- One of two springs that close the jaw of a clipless pedal; this one sits on the crank side.
- Datum: the jaw's pivot pin at mid-width, in mm.
- Pin: 4.1 across. The coil sits around it.
- Room along the pin: from 2.2 (a screw's collar) to 15.4 (the jaw's ear).
- Fixed end: a pad on the pedal's body, its face 7.2 forward of the pin. A leg can enter it level, 3.2 above the pin and 13.3 from the middle, as far as 10.5 forward.
- Moving end: a steel plate 3.5 from the middle. Its face is square to a line that falls 25 degrees rearward, and the leg pushes it forward. Along that line the face stands 3.1 behind the pin at the lightest setting and 5.1 at the heaviest; square to the line it reaches from 6.6 to 10.8 above the pin.
- Moment: about 260 N mm at the lightest setting and 860 at the heaviest, 15 degrees further. The jaw's opening adds 10 degrees.
- Mud and water; thousands of openings.
- 80,000 a year.

From 260 to 860 N mm over 15 degrees means 40 N mm a degree. A torsion coil of 2.2 mm spring steel (piano wire), 7.6 mm in mean diameter with 4.04 turns, gives that: 206,000 x 2.2⁴ / (10.8 x 7.6 x 4.04 x 360).

Fully wound and open, it carries 40 x 31.5 = 1,260 N mm. With a factor of 1.28 for the tight curve the wire bends with about 1,540 MPa. That is high, around 0.8 of its strength, so life has to be tested.

The coil is left-hand, so that the load closes it. Its 5.4 mm inside leaves room for the pin as it shrinks. A pitch of 2.4 mm keeps the turns 0.2 mm apart, and the coil takes up 12 mm along the pin.

One leg runs straight, 10.6 mm long, and reaches 3 mm into the pad. The other curves up at 2.8 mm radius and ends in a straight piece that lies flat on the plate. A zinc flake coat keeps rust off.

The program draws the spring free. Fitted, with the plate 3.6 behind the pin, the coil is wound by 9.5 degrees. Made to that fitted shape it would give 40 x 9.5 = 380 N mm too little, and hang loose at the lightest setting. So it is made with the curved leg 9.5 degrees further forward, and with 1,455.5 degrees of coil between the legs instead of 1,465.

CAD program (CadQuery, mm):

```python
"""Left spring, drawn free, with its straight leg as fitted. Coiled about z; the curved leg lies at z = 0.

x runs forward and 25 degrees up, z toward the crank, from 3.5 off mid-width.
The coil's axis lies 0.5 behind the pin's along x, and 0.4 under it square to x.
"""

import cadquery as cq

SCREW_SLOPE = 25
PLATE_ALONG = -3.6
WIRE, COIL_R, COIL_PITCH, COIL_TURNS, COIL_IN = 2.2, 3.8, 2.4, 4, 3.5
LEG_L = 10.6
CURL_R = 2.8
CURL_L = 3.6
COIL_ALONG = -0.5
PRELOAD = 9.5  # degrees that the coil is wound when the curved leg lies flat on the plate
COIL_ANGLE = 360 * COIL_TURNS + SCREW_SLOPE - PRELOAD
COIL_OUT = COIL_IN + COIL_PITCH * COIL_ANGLE / 360
CURL_X, CURL_TOP = PLATE_ALONG - COIL_ALONG - WIRE / 2, COIL_R + CURL_R + CURL_L

curl = (
    cq.Workplane("XY")
    .moveTo(0, COIL_R)
    .lineTo(CURL_X + CURL_R, COIL_R)
    .tangentArcPoint((CURL_X, COIL_R + CURL_R), relative=False)
    .lineTo(CURL_X, CURL_TOP)
    .wire()
)
coil = cq.Wire.makeHelix(COIL_PITCH, COIL_OUT - COIL_IN, COIL_R, lefthand=True).rotate(
    cq.Vector(0, 0, 0), cq.Vector(0, 0, 1), 90
)

curved_leg = cq.Workplane("YZ").moveTo(COIL_R, 0).circle(WIRE / 2).sweep(curl)
turns = cq.Workplane("YZ").moveTo(COIL_R, 0).circle(WIRE / 2).sweep(coil, isFrenet=True)
straight_leg = (
    cq.Workplane("YZ")
    .moveTo(COIL_R, 0)
    .circle(WIRE / 2)
    .extrude(LEG_L)
    .rotate((0, 0, 0), (0, 0, 1), -COIL_ANGLE)
    .translate((0, 0, COIL_OUT - COIL_IN))
)

# Turned so that the straight leg is level and the curved one stands forward by the preload
result = curved_leg.union(turns).union(straight_leg).rotate((0, 0, 0), (0, 0, 1), -PRELOAD)
```
